Inside a robot's head, this carrier holds the sensors and boards and leads 12 W to the cast body: 5 W from a computer, 3 W from a camera, 2 W from two presence sensors and 2 W from a voice module; 200 are needed a year, and they work dry, under a cap. Along the head's axis from the wrist centre, the body offers two M4 threads at 39 mm, 46 mm to each side and 3 mm behind the axis, on two lugs 12 mm wide that begin 40 mm to each side and whose faces lean 20°; the camera, 24 x 90 mm, has its back 14 mm in front of the axis, centred at 88 mm, with two M3 threads 36 mm apart, and a 56 mm voice module sits at 146 mm, facing the end. The presence sensors, 14 x 44 mm, are glued on beside the camera, 27 mm to each side and centred at 96 mm. Behind the camera, also at 88 mm, a round board needs three M2.5 threads on a 56 mm circle, and the cap leaves a radius of 54 mm near the threads and 41 mm at the voice module.

One sheet across the head serves both sides, with the camera in front and the boards behind. It is 3.04 mm 5052, laser cut and bent, because this alloy bends well and conducts heat. For 12 W, 46 mm of plate and 16 mm of feet cost about 12 x (0.046 / (138 x 0.08 x 0.003) + 0.016 / (138 x 0.042 x 0.003)) = 28 K. The computer, the camera and the presence sensors must bear at least so much above the body's temperature, and the voice module, whose 2 W come from 70 mm farther out, about 2 x 0.07 / (138 x 0.065 x 0.003) = 5 K more.

The plate follows the cap's taper: 102 mm wide at the feet, 82 mm above them and 52 mm at the far end. Two feet, 21 mm wide, are bent through 110° so that they lie flat on the leaning lugs. Each foot bears on only 11 x 12 mm there, so full contact matters for the heat as well as for the screws. The edge between the feet is set back 1 mm from the bend.

A 52 x 36 mm flange, bent square at the far end, takes the voice module. All bends have an inner radius equal to the sheet's thickness. Four 8 mm holes pass the sensors' leads, and the boards' threads are tapped straight into the sheet.

CAD program (FreeCAD, mm):

```python
"""Sensor carrier, drawn from the wrist centre: the brief's distances along the axis run toward -Z, and the front is -Y."""

import math
import FreeCAD as App
import Part
from FreeCAD import Vector


def pos(x, y, z=0):
    return App.Placement(Vector(x, y, z), App.Rotation())


def rot(x, y, z):
    turn = App.Rotation(Vector(1, 0, 0), x) * App.Rotation(Vector(0, 1, 0), y) * App.Rotation(Vector(0, 0, 1), z)
    return App.Placement(Vector(0, 0, 0), turn)


HEAD_SEAM = pos(0, 0, -38) * rot(160, 0, 0)
KITS = {"small": {"screw": 2.5, "posts": 56}}
POSTS_AT = 90
METRIC = {3: 3.4, 4: 4.5}  # clearance holes


def circle_of(count, circle, z, start=0):
    """Places evenly round Z."""
    return [rot(0, 0, start + 360 * i / count) * pos(circle / 2, 0, z) for i in range(count)]


def placed(shape, at):
    return shape.transformed(at.toMatrix())


def cutters(places, d, depth):
    """The room that the holes take, down from their places."""
    return [placed(Part.makeCylinder(d / 2, depth, Vector(0, 0, -depth)), at) for at in places]


def face_of(points):
    return Part.Face(Part.makePolygon(points + points[:1]))


def mirrored(half):
    """A whole outline, anticlockwise, from its right half listed upward."""
    return half + [(-x, y) for x, y in reversed(half)]


PLATE_T = 3.04
LUG_X = 46
LUG_Y = -3


def lug_places(z=0):
    return [HEAD_SEAM * pos(side * LUG_X, LUG_Y, z) for side in (1, -1)]


CARRIER_Y, CARRIER_TOP, CARRIER_BEND, FOOT_BEND = -14, -146, PLATE_T, 110
CARRIER = pos(0, CARRIER_Y, 0) * rot(-90, 0, 0)
CARRIER_EDGE, CARRIER_FOOT, CARRIER_LID = [(51, 44), (41, 56), (35, 122), (26, 136)], (30, 51, 15.5), (26, 36)  # a foot's sides and length; the flange's half width and length
FOOT_START = round(-HEAD_SEAM.Base.z + CARRIER_Y * math.tan(math.radians(FOOT_BEND - 90)) + (CARRIER_BEND + PLATE_T) * math.tan(math.radians(FOOT_BEND / 2)), 2)
LID_START, FOOT_RELIEF = -CARRIER_TOP - CARRIER_BEND - PLATE_T, 1
CAMERA_Z = -88
CAMERA_SCREWS = 36
BOARD_Z = -88
COMPUTER_STAND = 6
COMPUTER = pos(0, CARRIER_Y + PLATE_T + COMPUTER_STAND, BOARD_Z) * rot(-90, 0, 180)
SENSOR_LEADS, VOICE_LEAD, LEAD_HOLE = ((0, 30), (25, -8), (-25, -8)), (10, 3), 8


def camera_places():
    return [CARRIER * pos(0, s * CAMERA_SCREWS / 2 - CAMERA_Z, PLATE_T) for s in (1, -1)]


def carrier_posts():
    return [COMPUTER * at for at in circle_of(3, KITS["small"]["posts"], -COMPUTER_STAND, -POSTS_AT)]


def carrier_threads():
    return cutters(carrier_posts(), KITS["small"]["screw"], PLATE_T)


def carrier_holes():
    """In the plate, in the feet and in the flange."""
    leads = [COMPUTER * pos(x, y, -COMPUTER_STAND) for x, y in SENSOR_LEADS]
    voice = pos(*VOICE_LEAD, CARRIER_TOP + PLATE_T)
    return (cutters(leads + [voice], LEAD_HOLE, PLATE_T)
            + cutters(camera_places(), METRIC[3], PLATE_T)
            + cutters(lug_places(PLATE_T), METRIC[4], PLATE_T))


def carrier_flanges():
    """Each bend: the place where it starts, its angle, and the sides and length of each flange."""
    (near, far, long), (half, deep) = CARRIER_FOOT, CARRIER_LID
    return (pos(0, FOOT_START) * rot(0, 0, 180), FOOT_BEND, ((near, far, long), (-far, -near, long))), (pos(0, LID_START), 90, ((-half, half, deep),))


def bent(angle):
    """From the start of a bend to its end."""
    centre = PLATE_T + CARRIER_BEND
    return pos(0, 0, centre) * rot(angle, 0, 0) * pos(0, 0, -centre)


def carrier_plate():
    near, far, _ = CARRIER_FOOT
    half = [(near, FOOT_START + FOOT_RELIEF), (near, FOOT_START), (far, FOOT_START), *CARRIER_EDGE, (CARRIER_LID[0], LID_START)]
    return mirrored(half)


plate = face_of([Vector(x, y, 0) for x, y in carrier_plate()]).extrude(Vector(0, 0, PLATE_T))
carrier = placed(plate, CARRIER)
flanges = []
for start, angle, sides in carrier_flanges():
    for x0, x1, long in sides:
        edge = face_of([Vector(x0, 0, 0), Vector(x1, 0, 0), Vector(x1, 0, PLATE_T), Vector(x0, 0, PLATE_T)])
        bend = edge.revolve(Vector(0, 0, PLATE_T + CARRIER_BEND), Vector(1, 0, 0), angle)
        flanges.append(placed(bend, CARRIER * start))
        flange = Part.makeBox(x1 - x0, long, PLATE_T, Vector(x0, 0, 0))
        flanges.append(placed(flange, CARRIER * start * bent(angle)))
carrier = carrier.fuse(flanges).removeSplitter()
carrier = carrier.cut(carrier_holes() + carrier_threads())

result = carrier
Part.show(result)
```
